A robot's bumper has plywood planks, 18 mm thick and 127 mm high, that meet at right angles and are glued. Each of its four corners needs a reinforcement that keeps the joint closed when other robots push; allow 430 N, shared with the glue.

Measured from the planks' outer corner:
- the end plank's wood starts 12 mm in along its outer face;
- behind the side plank's outer face, the first 18 mm holds the end plank's edge.

Two foam tubes, 63.5 mm across, lie against the planks' outer faces, one above the other, and touch at half height. They should lie flat on the wood, and nothing sharp may press into them. The inner side of the corner must stay free for the robot's frame. Four corners, one robot a year.

The inside is taken, so the angle goes round the outside, in the hollow between the two foam tubes. At 15 mm from half height the tubes stand 4.8 mm off the wood. An angle 30 mm high and 3 mm thick therefore fits with at least 1.8 mm to spare, and the foam still lies on the planks.

It is sawn from aluminium angle, which needs no bending. The legs are 60 mm long, with two 4.5 mm holes each, 28 and 50 mm from the angle's own corner. The nearer hole is thus 25 mm from the planks' corner. In the end plank that is 13 mm from the wood's end, and in the side plank it is 7 mm past the other plank's edge, so every screw bites in sound wood.

The holes are countersunk to 8 mm on the outer faces, so the heads of 4 mm wood screws lie flush and do not press into the foam.

Square edges would press into the foam: their 1.8 mm to spare holds only at rest, and a push squashes the soft tubes by more than that. Before the angle is screwed on, all its edges but those that lie on the wood are therefore filed round to a radius of 1 mm, with the corner between the legs and the legs' tips. At rest the tubes then clear it by 2.2 mm, measured square to the wood like the 1.8 mm, and by 1.9 mm at the shortest.

The model, in CadQuery:

```python
"""Corner angle. The origin is its outer corner."""

import cadquery as cq

SHEET = 3
NO_4 = 2.84
CLEAR = {NO_4: 3.2, 4: 4.5, 5: 5.5, 6: 6.6, 8: 9, 10: 10.5}
SUNK = {4: 8, 5: 10, 8: 18}             # countersinks
ANGLE_LEG, ANGLE_H, ANGLE_HOLES, ANGLE_R = 60, 30, (28, 50), 1

angle = (
    cq.Workplane("XY")
    .box(ANGLE_LEG, SHEET, ANGLE_H, centered=(False, False, True))
    .union(cq.Workplane("XY").box(SHEET, ANGLE_LEG, ANGLE_H, centered=(False, False, True)))
    # Round toward the foam: all edges but those on the wood
    .edges()
    .filter(lambda e: min(e.Center().x, e.Center().y) < SHEET - 0.01)
    .fillet(ANGLE_R)
)
angle = (
    angle.copyWorkplane(cq.Workplane("XZ"))
    .pushPoints([(a, 0) for a in ANGLE_HOLES])
    .cskHole(CLEAR[4], SUNK[4], 90)
    .copyWorkplane(cq.Workplane("ZY"))
    .pushPoints([(0, a) for a in ANGLE_HOLES])
    .cskHole(CLEAR[4], SUNK[4], 90)
)

result = angle
```
